A red metal barrel of a pair of binoculars has a shallow recess along its outer flank, where the fingers rest. This part fills it and gives the barrel a dark trim.

Recess, with y from the barrel's front end and z across its middle, in mm:
- floor: a cylinder of radius 16.2 about the barrel's axis; the skin around it has radius 17
- sides at z ±5.3, opening slightly outwards
- square rear end at y 72.2
- front end: an arc through (y 7.7, z -5.3), (7.7, 0.5) and (11.8, 5.3), with corners of radius 1.6

Requirements:
- nothing may rattle or lift under the fingers
- no fixing may show or pierce the barrel
- outdoors, -10 to 50 °C
- 60,000 a year

A thin trim with no load suits moulded ABS, coloured right through so that scratches don't show another colour. It is bonded to the recess floor, which needs no holes or clips.

The panel is a curved strip 1.1 mm thick, with its inner face at the floor's 16.2 mm radius. Its outer face lies at 17.3 mm, 0.3 mm proud of the skin, so the fingers feel an edge.

The outline follows the recess 0.1 mm inside it: 10.4 mm wide, with the same slanting front arc and front corners of 1.5 mm. The rear end is square and stops at y 71.6, 0.6 mm short of the recess. The gate sits on that end, and the gap leaves room for its stub.

The part in FreeCAD (millimetres):

```python
"""Side panel. The right side panel, facing -x."""

import FreeCAD as App
import Part
from FreeCAD import Vector

BARREL_L = 84
PANEL_Y0 = 7.8
PANEL_Y1 = 71.6
PANEL_W = 10.4
PANEL_R = 16.2
PANEL_T = 1.1


def sleeve(outside, bore, length):
    """A tube along +y."""
    origin, axis = Vector(0, 0, 0), Vector(0, 1, 0)
    outer = Part.makeCylinder(outside / 2, length, origin, axis)
    return outer.cut(Part.makeCylinder(bore / 2, length, origin, axis))


def panel_shape(outer_r, end):
    """The side panel's outline, on the barrel's flank."""
    w = PANEL_W / 2
    x = -(PANEL_R - 1.2)
    top_start = Vector(x, PANEL_Y0 + 4, w)
    top_end = Vector(x, end, w)
    bottom_end = Vector(x, end, -w)
    bottom_start = Vector(x, PANEL_Y0, -w)
    outline = Part.Wire([
        Part.LineSegment(top_start, top_end).toShape(),
        Part.LineSegment(top_end, bottom_end).toShape(),
        Part.LineSegment(bottom_end, bottom_start).toShape(),
        Part.Arc(bottom_start, Vector(x, PANEL_Y0, 0.5), top_start).toShape(),
    ])
    block = Part.Face(outline).extrude(Vector(-4, 0, 0))
    corners = [
        e for e in block.Edges
        if e.BoundBox.XLength > 1 and e.BoundBox.YMax < end - 1
    ]
    block = block.makeFillet(1.5, corners)
    return block.common(sleeve(2 * outer_r, 2 * PANEL_R, BARREL_L))


result = panel_shape(PANEL_R + PANEL_T, PANEL_Y1)
Part.show(result)
```
